Side housing of a slim robot wrist, 1,000 a year. Datum: tilt axis, x rearward, y across it; levels run outward from the wrist's middle. Sizes in mm.

It bolts to the wrist body at level 26.5: M4 screws from outside at (70, ±28.5) and (104, ±17), 5 mm dowels at (121, ±17). Its rear end meets the forearm, 86 × 74, at x 130. One M6 screw at y 0, level 35 runs rearward into it.

Inside, up to level 35, turn an 85-tooth wheel at (0, 0), a 41-tooth idler and a 17-tooth pinion at (66.4, 0), module 0.8. Bearings start at level 35: 37 × 9 at (0, 0), 22 × 6 at (66.4, 0). The idler's pin at (48.1, 14.5) has a 20 × 2.3 flange, an M8 × 1 thread and a 17 mm nut, reached from outside; it bears 750 N.

A 32 mm bore outside the large bearing takes a steel cap 6 mm thick, pressed in flush with the outer face. A 2.2 mm groove in the rim at (0, 40), open at level 26.5, lines up with one in the tilting part at its zero. Stay below level 60. Grease inside, spatter outside.

The cheek is a gear case, bearing bracket and outer skin in one, on the end of an arm, so it should be light. Aluminium A356 is investment-cast to the outer shape, which needs little work outside. The gear room and seats are then machined.

The plate ends at level 43, flush with the forearm. Only a round boss over the large bearing rises to 52. The gear room clears the wheel and the idler by 1.2 mm, is wider round the pinion to let its bearing in, and leaves 8 mm of metal under the plate for the bearing seats.

The idler's pin is clamped through a 2 mm web, with its flange inside and its nut sunk flush outside. The M4 heads are sunk too, so nothing catches in a fixture.

The M6 screw lies in an open pocket 39.5 mm long, where a 20 mm screw can be laid in and turned with a key. Both dowels share torque, so their holes are round and held to a position of 0.015 mm.

CAD program (CadQuery, mm):

```python
"""Far cheek."""

import math
import cadquery as cq


class Gear:
    def __init__(self, module, teeth, shift, width, backlash):
        self.module, self.teeth, self.shift, self.width, self.backlash = module, teeth, shift, width, backlash


class Bearing:
    def __init__(self, bore, outside, width):
        self.bore, self.outside, self.width = bore, outside, width


STOCK = 3
LEAD_IN = 0.5
SET_PLAY = 0.01
THROW = 0.2  # of the eccentric pins that set the wrist's idlers
MARK = 2.2  # width of the grooves that line up across a joint at its zero
CLEAR = {3: 3.4, 4: 4.5, 5: 5.5, 6: 6.6, 8: 9, 10: 11, 12: 13.5, 16: 18.5}
B6900 = Bearing(10, 22, 6)
B6904 = Bearing(20, 37, 9)
WRIST_REAR, WRIST_HALF, WRIST_HIGH, WRIST_SIDE, WRIST_BOSS, WRIST_R = 130, 26.5, 37, 43, 52, 40
WRIST_WHEEL, IDLER, CROSS_PINION = Gear(0.8, 85, 0, 7.5, SET_PLAY), Gear(0.8, 41, 0, 7, SET_PLAY), Gear(0.8, 17, 0, 7.5, SET_PLAY)
CHEEK_FLOOR = 35
WRIST_CAP = 32
IDLER_FLANGE = 20
IDLER_WEB = (37.5, 39.5)
IDLER_THREAD = (8, 1)
IDLER_NUT = 17
CROSS_X = 66.4
WRIST_SCREWS, POCKET_FROM, POCKET_TO = [(35, 0), (0, 30), (-35, 0), (0, -30)], 80.5, 120
CHEEK_SCREWS, CHEEK_DOWELS = [(70, 28.5), (70, -28.5), (104, 17), (104, -17)], [(121, 17), (121, -17)]


def polar(radius, angle, about=(0, 0)):
    return about[0] + radius * math.cos(math.radians(angle)), about[1] + radius * math.sin(math.radians(angle))


def heading(a, b):
    return math.degrees(math.atan2(b[1] - a[1], b[0] - a[0]))


def centres(a, b):
    return a.module * (a.teeth + b.teeth) / 2


def tip(gear):
    return gear.module * (gear.teeth / 2 + 1 + gear.shift)


def between(a, reach_a, b, reach_b):
    """The point at these distances from a and b, to the left of the way from a to b."""
    span = math.dist(a, b)
    return polar(reach_a, heading(a, b) + math.degrees(math.acos((reach_a**2 + span**2 - reach_b**2) / (2 * reach_a * span))), a)


O = (0, 0)
IDLER_AT = between(O, centres(WRIST_WHEEL, IDLER), (CROSS_X, 0), centres(IDLER, CROSS_PINION))
IDLER_PIN = (IDLER_AT[0] - THROW, IDLER_AT[1])


def level(z):
    return cq.Workplane("XY", origin=(0, 0, z))


def bored(at, mouth, *steps, lead=0):
    """Holes from a face through steps (diameter, down to level); what stands just proud of the face goes too."""
    way = 1 if steps[0][1] > mouth else -1
    r = steps[0][0] / 2
    rim = [(r + lead, mouth - way * STOCK), (r + lead, mouth), (r, mouth + way * lead)] if lead else [(r, mouth - way * STOCK)]
    wall = [p for (d, z), (after, _) in zip(steps, [*steps[1:], (0, 0)]) for p in ((d / 2, z), (after / 2, z))]
    profile = [(0, mouth - way * STOCK), *rim, *wall]
    hole = cq.Workplane("XZ").polyline(profile).close().revolve(360, (0, 0, 0), (0, 1, 0)).val()
    return cq.Workplane("XY").pushPoints(at).eachpoint(lambda loc: hole.moved(loc), True)


def seat(at, mouth, *steps):
    """A bore to H7 with a lead-in."""
    return bored(at, mouth, *steps, lead=LEAD_IN)


def cheek_outside():
    base = WRIST_HALF - 1
    arm = (
        level(base)
        .box(WRIST_REAR + 1, 2 * WRIST_HIGH, WRIST_SIDE - base, centered=(False, True, False))
        .edges("|X and >Z")
        .fillet(9)
    )
    boss = level(base).circle(WRIST_R + 0.5).extrude(WRIST_BOSS - base, taper=4).faces(">Z").edges().fillet(3)
    # Rounds the corners that the boss makes with the arm
    return (
        arm.union(boss)
        .edges(cq.selectors.BoxSelector((10, -WRIST_R, WRIST_HALF), (WRIST_R + 5, WRIST_R, WRIST_SIDE + 1)))
        .fillet(5)
    )


def make_far_cheek():
    part = cheek_outside().intersect(
        level(WRIST_HALF).center(-50, 0).box(WRIST_REAR + 50, 100, WRIST_BOSS + 1 - WRIST_HALF, centered=(False, True, False))
    )
    for at, radius in ((O, tip(WRIST_WHEEL) + 1.2), (IDLER_AT, tip(IDLER) + 1.2), ((CROSS_X, 0), B6900.outside / 2 + 1.5)):
        part = part.cut(level(WRIST_HALF).center(*at).circle(radius).extrude(CHEEK_FLOOR - WRIST_HALF))
    part = part.cut(seat([O], CHEEK_FLOOR, (B6904.outside, CHEEK_FLOOR + B6904.width), (WRIST_CAP, WRIST_BOSS)))
    part = part.cut(seat([(CROSS_X, 0)], CHEEK_FLOOR, (B6900.outside, CHEEK_FLOOR + B6900.width), (17, CHEEK_FLOOR + B6900.width + 0.5)))
    part = part.cut(seat([IDLER_PIN], CHEEK_FLOOR, (IDLER_FLANGE, IDLER_WEB[0]), (IDLER_THREAD[0] + 0.4, IDLER_WEB[1])))
    part = part.cut(bored([IDLER_PIN], WRIST_SIDE, (IDLER_NUT + 0.5, IDLER_WEB[1])))

    # The pocket that a wrist screw lies in
    part = part.cut(
        level(29.5)
        .center(POCKET_FROM, 0)
        .box(POCKET_TO - POCKET_FROM, 16, WRIST_SIDE - 29.5, centered=(False, True, False))
        .edges("|Z")
        .fillet(2.5)
    )
    part = part.cut(
        cq.Workplane("YZ", origin=(POCKET_TO - 1, 0, WRIST_SCREWS[0][0]))
        .circle(CLEAR[6] / 2)
        .extrude(WRIST_REAR + STOCK - (POCKET_TO - 1))
    )
    part = part.cut(seat(CHEEK_DOWELS, WRIST_HALF, (5, WRIST_HALF + 8)))
    part = part.cut(bored(CHEEK_SCREWS, WRIST_SIDE, (7.5, WRIST_SIDE - 6), (CLEAR[4], WRIST_HALF)))

    zero_mark = level(WRIST_HALF).center(0, WRIST_R + 1.25).slot2D(1.5 + MARK, MARK, 90).extrude(4)
    return part.cut(zero_mark)


result = make_far_cheek()
```
